When a −80 °C freezer is shut, the air inside shrinks, and room air has to flow back in through four 5 mm holes in the chamber's steel back wall, in a level row 20 mm apart. This part sits on the outside of that wall and joins the four holes to one heated aluminium tube, 20 mm across, which ends 5 mm from the wall and must draw out to the rear for service. A plastic sleeve of 25 mm bore surrounds the tube and starts 14 mm from the wall; polyurethane foam is poured round everything and must not get in, the tube may reach 45 °C, and 1,500 parts are needed a year.

The part is a shallow cup with a neck. The cup is 86 × 26 mm inside and 12 mm deep, so it clears the outer holes by about 10 mm at each end and leaves air a way round the tube's end. A rim 98 × 38 mm outside gives at least 6 mm of flat face all round to glue to the wall, which keeps the foam out.

The neck is 10 mm long and tapers from 24.9 to 24.6 mm, to enter the sleeve. Its bore opens from 20.3 to 20.6 mm towards the rear, so the tube slides out freely.

Polycarbonate stays tough in the cold and carries little of the tube's heat away into the foam. Injection moulding makes cup, rim and neck in one tight piece. Walls are about 2 mm throughout, and the cup has 1.5° of draft. Cup and neck open in opposite directions along one axis, so the mould needs no slides.

The model, in build123d:

```python
"""Relief body."""

from build123d import *

RELIEF_PITCH = 20
RELIEF_D = 20
RELIEF_CUP = 14
RELIEF_W = 30
RELIEF_SLEEVE = (28, 25)
ON = (Align.CENTER, Align.CENTER, Align.MIN)
CUT = Mode.SUBTRACT


def relief_outside():
    with BuildPart() as body:
        with BuildSketch():
            SlotCenterToCenter(3 * RELIEF_PITCH, RELIEF_W + 8)
        extrude(amount=2)
        with BuildSketch():
            SlotCenterToCenter(3 * RELIEF_PITCH, RELIEF_W)
        extrude(amount=RELIEF_CUP, taper=1.5)
        with Locations((0, 0, RELIEF_CUP)):
            Cone(RELIEF_SLEEVE[1] / 2 - 0.05, RELIEF_SLEEVE[1] / 2 - 0.2, 10, align=ON)
        fillet(body.edges().filter_by_position(Axis.Z, 1.9, 2.1).filter_by(lambda e: abs(e.center().Y) < RELIEF_W / 2 + 1 and e.bounding_box().size.Y < RELIEF_W + 1), 1)
    return body.part


with BuildPart() as body:
    add(relief_outside())
    with BuildSketch():
        SlotCenterToCenter(3 * RELIEF_PITCH, RELIEF_W - 4)
    extrude(amount=RELIEF_CUP - 2, taper=1.5, mode=CUT)
    fillet(body.edges().filter_by_position(Axis.Z, RELIEF_CUP - 2.1, RELIEF_CUP - 1.9), 1)
    with Locations((0, 0, RELIEF_CUP - 2)):
        Cone(RELIEF_D / 2 + 0.15, RELIEF_D / 2 + 0.3, 12, align=ON, mode=CUT)

result = body.part
```
